Two parallel plates carry the jaws of a pneumatic ferrule crimper; this is the far one, 3.05 mm from the mid-plane. From the iris axis (mm rearward, upward) it takes four 9.93 mm jaw hubs, 2.95 mm deep, at 8.5 mm radius, 35° and every 90° on, with noses passing through between them and 0.76 mm fillets tailward, 30–61° past each radius; an 8.07 mm bolt (37.5, −35); an 8.07 mm pin (90.5, −39.5), off which it draws forward; the ring saddle's 5 mm dowels (9, −29), (20.5, −28) and M3 screws (16.5, −35.5), (27, −22.5); and a positioner's M2.5 screws (−8, −19.5), (10, −19.5). Each hub presses with 5.7 kN and the saddle with 2.9 kN, oil entering at (0, 18) must reach hubs, shoes at 14.5 mm radius and the saddle's seat at 25 mm, levers in this layer start 30 mm rearward, and 1,000 are needed yearly.

The jaw hubs decide this plate. Their centres are only 12 mm apart, so 10 mm seats leave 2 mm between them and no room for bushes. Each hub bears on the plate itself with 5,700 / (9.93 × 2.95) = 195 MPa. I therefore use 42CrMo4, 3 mm thick, cut by laser, hardened to 50 HRC and ground in the seats, the dowel holes and the bolt hole.

- **Window:** a 16 mm hole joins the four seats and lets the jaws' noses through. Each seat is chamfered on the tail's side to clear the jaw's fillet.
- **Oil:** a 2 mm hole feeds a groove 0.3 mm deep at 14 mm radius. The groove is 1.9 mm wide and cuts into the rims of the seats, which reach 13.5 mm. It also passes under the shoes, and a branch runs down to the saddle.
- **Rear end:** an 8.4 mm fork, open to the rear, slides off the pin.
- **Rear edge:** beside the levers the plate ends 28 mm behind the axis, 2 mm short of them.

The dowel holes are 5.02 mm, so the plate slips over the dowels.

CAD program (CadQuery, mm):

```python
"""Far side plate, with the iris axis as origin, x rearward, y up and z toward the mid-plane.

IRIS, the outline, bolt, pin, screws and dowels are first given from the crimper's own origin; IRIS is then taken off.
"""

import math
import cadquery as cq

EDGE = 0.3
LEAD_IN = 1
POSITIONER_M = 2.5
SPACER_M = 3
SIDE_T = 3
IRIS = cq.Vector(-80.5, 66)
HEAD_BOLT = cq.Vector(-43, 31)
REAR_PIN = cq.Vector(10, 26.5)
POSITIONER_SCREWS = [cq.Vector(x, 46.5) for x in (-88.5, -70.5)]
SADDLE_SCREWS = [cq.Vector(-64, 30.5), cq.Vector(-53.5, 43.5)]
SADDLE_DOWELS = [cq.Vector(-71.5, 37), cq.Vector(-60, 38)]
HEAD_HOLE = 8.1
HEAD_R = 24
HEAD_FRONT, HEAD_TOP = IRIS.x - HEAD_R, IRIS.y + HEAD_R
HEAD_CHIN = 51
CHIN_ANGLE = 34
HEAD_BROW = [(-65.5, HEAD_TOP, 7), (HEAD_FRONT, HEAD_TOP, HEAD_R), (HEAD_FRONT, HEAD_CHIN, 16)]
TANG_BOTTOM, TANG_TOP, TANG_END, TANG_FORK_W = 19, 34, 14, 8.4  # the side plates fork over the rear pin, so the head draws out forward
SIDE_REAR, SIDE_SHOULDER = -52.5, 84  # the side plates shield the ring's arm at the sides, and end ahead of the levers' noses
SIDE_OUTLINE = HEAD_BROW + [
    (HEAD_FRONT + (HEAD_CHIN - TANG_BOTTOM) / math.tan(math.radians(CHIN_ANGLE)), TANG_BOTTOM, 5),
    (TANG_END, TANG_BOTTOM, 1), (TANG_END, TANG_TOP, 1), (-27, 39, 10), (SIDE_REAR, 51, 8), (SIDE_REAR, SIDE_SHOULDER, 2)]
SADDLE_R = 25
DOWEL_FREE = 5.02
OILER_D, OILER = 2, cq.Vector(0, 18)  # from the iris axis; oil enters here through the far side of the head
OIL_RING_R, OIL_GROOVE_DEPTH = 14, 0.3  # a groove in the far side plate leads it over shoes and hubs, and down to the saddle
OIL_RUNS = [(OIL_RING_R - EDGE, OILER.y), (-SADDLE_R, EDGE - OIL_RING_R)]  # from y to y
JAWS = 4
PIVOT_R = 8.5
IRIS_TILT = 35  # the ring's pockets lie where it bends least
JAW_OPEN = 30.6
SEAT_D, NOSE_HOLE = 10, 16  # each jaw's own hub turns in a seat of both side plates, and its nose reaches through them
TIP_ANGLE = 210
GROOVE_D = 3.175
SEAT_RELIEF = 1.1  # on the tail's side only, a seat is chamfered for the fillet at the jaw's step


def polar(length, angle):
    return cq.Vector(length * math.cos(math.radians(angle)), length * math.sin(math.radians(angle)))


QUARTERS = [IRIS_TILT + k * 360 / JAWS for k in range(JAWS)]
JAW_ANGLES = [q + TIP_ANGLE + JAW_OPEN - 180 for q in QUARTERS]
PIVOTS = [polar(PIVOT_R, q) for q in QUARTERS]  # from the iris axis
RELIEFS = [place + polar(SEAT_RELIEF, angle) for place, angle in zip(PIVOTS, JAW_ANGLES)]


def outline(corners, origin, thickness):
    """A plate through corners (x, y, radius), anticlockwise, seen from origin."""
    points = [(x - origin.x, y - origin.y) for x, y, _ in corners]
    plate = cq.Workplane("XY").polyline(points).close().extrude(thickness)
    for (x, y), (_, _, radius) in zip(points, corners):
        plate = plate.edges(cq.selectors.NearestToPointSelector((x, y, thickness / 2))).fillet(radius)
    return plate


def fork(centre, width, end):
    """A slot from centre to the edge at x = end, with a lead-in at its mouth."""
    mouth = cq.Workplane("XY", origin=(end, centre.y, 0))
    slot = mouth.slot2D(2 * (end - centre.x) + width, width).extrude(SIDE_T)
    lead_in = mouth.polygon(4, width + 2 * LEAD_IN).extrude(SIDE_T)
    return slot.union(lead_in)


def side_plate():
    plate = outline(SIDE_OUTLINE, IRIS, SIDE_T).cut(fork(REAR_PIN - IRIS, TANG_FORK_W, TANG_END - IRIS.x))
    # The hole for the jaws' noses, with a seat for each hub
    plate = (
        plate.faces(">Z").workplane(origin=(0, 0, 0)).hole(NOSE_HOLE)
        .faces(">Z").workplane(origin=(0, 0, 0)).pushPoints(PIVOTS).hole(SEAT_D)
    )
    for place in RELIEFS:
        relief = cq.Solid.makeCone(0, SEAT_D / 2, SEAT_D / 2, pnt=cq.Vector(place.x, place.y, SIDE_T - SEAT_D / 2))
        plate = plate.cut(cq.Workplane(obj=relief))
    for d, places in ((HEAD_HOLE, [HEAD_BOLT]), (POSITIONER_M, POSITIONER_SCREWS), (DOWEL_FREE, SADDLE_DOWELS)):
        plate = (
            plate.faces(">Z").workplane(origin=(0, 0, 0))
            .pushPoints([place - IRIS for place in places]).hole(d)
        )
    return plate


def oil_grooves():
    """In the face z = SIDE_T: one round the iris, one from the oil hole to it, and one on to the saddle."""
    r = GROOVE_D / 2
    lift = SIDE_T + r - OIL_GROOVE_DEPTH
    grooves = [cq.Workplane("XZ").moveTo(OIL_RING_R, lift).circle(r).revolve(360, (0, 0, 0), (0, 1, 0))]
    h = r * math.sqrt(0.5)
    for low, high in OIL_RUNS:
        grooves.append(
            cq.Workplane("XY", origin=(0, 0, lift))
            .moveTo(0, low - r)
            .threePointArc((h, low - h), (r, low))
            .lineTo(r, high)
            .threePointArc((h, high + h), (0, high + r))
            .close()
            .revolve(360, (0, 0, 0), (0, 1, 0))
        )
    return grooves


part = (
    side_plate()
    .faces(">Z").workplane(origin=(0, 0, 0))
    .pushPoints([place - IRIS for place in SADDLE_SCREWS]).hole(SPACER_M)
    .faces(">Z").workplane(origin=(0, 0, 0))
    .pushPoints([OILER]).hole(OILER_D)
)
for way in oil_grooves():
    part = part.cut(way)

result = part
```
